Please design the floor of an oval wooden box. It sits inside a thin bent wall, flush with the wall's foot, and carries 1 kg of dry food.

The wall's inside is an oval 130.8 × 67.8 mm, with end radii of 27.4 mm and side radii of 141.7 mm. The front has a lap: from the middle to 30 mm left, the inner face recedes gradually by 1.1 mm, then jumps out by another 0.55 mm and eases back to the oval by the left end.

Eight 2 mm pegs come in through the wall at 3 mm above the foot, reaching up to 13 mm in from the outside. There is one at each end, and on each long side one at 25 mm left, 5 mm right and 35 mm right of the middle, seen from outside. A post stands against the outside of the wall at each end. The end pegs pass through it first, where it is 3.55 mm thick, and their 13 mm count from its outer face. Other parts inside the wall start 7 mm above the foot.

Humidity varies between 35 and 60 %. We build 300 boxes a year.

A board that swells could force the bent wall open, so I take quartersawn pine with the grain lengthwise. Fitted at middle moisture, its 67.6 mm width grows by about 67.6 × 2 × 0.15 % = 0.2 mm. The gap of 0.1 mm all round just takes that.

The outline is routed to follow the wall, including the tapered lap. Where the wall jumps at the lap's end, the edge makes the change over 2 mm.

At 6 mm thick the pegs enter at mid-height, with 2 mm of pine above and below each hole, and the top stays 1 mm under the parts above. The holes are 2.05 mm for glue and 13.5 mm deep from the outside, so the pegs never bottom. They are drilled through the wall at assembly and therefore line up.

The part in CadQuery (millimetres):

```python
"""Bottom."""

from math import asin, cos, sin
import cadquery as cq

BODY_L = 134
BODY_W = 71
END_R = 29
WALL_T = 1.6
LAP_GAP = 0.05  # between the two layers
OUTER_END = 22
INNER_END, TAPER_L, TAPER_TIP = -30, 30, 0.5
RIM_NOTCH_Z = 58  # each post is let into the rim down to here, which holds it sideways
SEAM_ALONG = 5
PEG_PITCH = 30
PEG_HOLE = 2.05
PEG_L = 12
HOLE_EXTRA = 1.5
BOTTOM_T, BOTTOM_GAP, STEP_L = 6, 0.1, 2  # its edge steps in at the band's inner end
FOOT_W = 3.5
LEG_W = 4.5
SWELL_GAP = 0.5  # the post thickens from FOOT_W at its foot to LEG_W this far above the notch's floor
END_X = BODY_L / 2
SIDE_R = ((END_X - END_R) ** 2 + (BODY_W / 2) ** 2 - END_R**2) / (BODY_W - 2 * END_R)
SIDE_Y = SIDE_R - BODY_W / 2
SIDE_ANGLE = asin((END_X - END_R) / (SIDE_R - END_R))
LAYER = WALL_T + LAP_GAP
LAP_R = SIDE_R + LAYER
RISE_R = (LAP_R**2 - END_X**2 - SIDE_Y**2) / (2 * (LAP_R - END_X))  # lifts the band onto its own inner end
LAP_ANGLE = asin((END_X - RISE_R) / (LAP_R - RISE_R))
FOOT_Z = BOTTOM_T / 2
FORK_Z = RIM_NOTCH_Z + SWELL_GAP


def front(along, out=0, z=0):
    """A plane on the front of the oval, or so far outside it; its normal points outward."""
    normal = cq.Vector(sin(along / SIDE_R), -cos(along / SIDE_R), 0)
    return cq.Plane(cq.Vector(0, SIDE_Y, z) + normal * (SIDE_R + out), xDir=(0, 0, 1), normal=normal)


def leg_width(z):
    return FOOT_W + (LEG_W - FOOT_W) * z / FORK_Z


def peg_hole(place):
    return cq.Workplane(place).circle(PEG_HOLE / 2).extrude(-(PEG_L + HOLE_EXTRA))


def bottom_outline():
    """The outline, clockwise from the step at the band's inner end."""
    inset = WALL_T + BOTTOM_GAP
    step_along, lap_along = INNER_END - STEP_L, -LAP_ANGLE * SIDE_R
    step = front(step_along, LAYER - inset).origin
    corner = front(SIDE_ANGLE * SIDE_R, -inset).origin
    return (
        cq.Workplane("XY")
        .moveTo(step.x, step.y)
        .threePointArc(
            front((step_along + lap_along) / 2, LAYER - inset).origin,
            front(lap_along, LAYER - inset).origin,
        )
        .tangentArcPoint((inset - END_X, 0), relative=False)
        .tangentArcPoint((-corner.x, -corner.y), relative=False)
        .tangentArcPoint((corner.x, -corner.y), relative=False)
        .tangentArcPoint((corner.x, corner.y), relative=False)
        .tangentArcPoint(front(INNER_END + TAPER_L, -inset).origin, relative=False)
        # the inside of the band's tapered end, from where it starts to its tip
        .tangentArcPoint(front(INNER_END, -TAPER_TIP - BOTTOM_GAP).origin, relative=False)
        .tangentArcPoint(step, relative=False)
        .close()
    )


PEG_ALONG = [SEAM_ALONG + k * PEG_PITCH for k in (-1, 0, 1)]
POST_PEG = cq.Plane((END_X + leg_width(FOOT_Z), 0, FOOT_Z), xDir=(0, 0, 1), normal=(1, 0, 0))
FRONT_PEGS = [front(along, LAYER if along < OUTER_END else 0, FOOT_Z) for along in PEG_ALONG]
BACK_PEGS = [front(along, 0, FOOT_Z) for along in PEG_ALONG]  # turned half round to the back

bottom = bottom_outline().extrude(BOTTOM_T)
for place in [POST_PEG, *FRONT_PEGS]:
    bottom = bottom.cut(peg_hole(place))
for place in [POST_PEG, *BACK_PEGS]:
    bottom = bottom.cut(peg_hole(place).rotate((0, 0, 0), (0, 0, 1), 180))

result = bottom
```
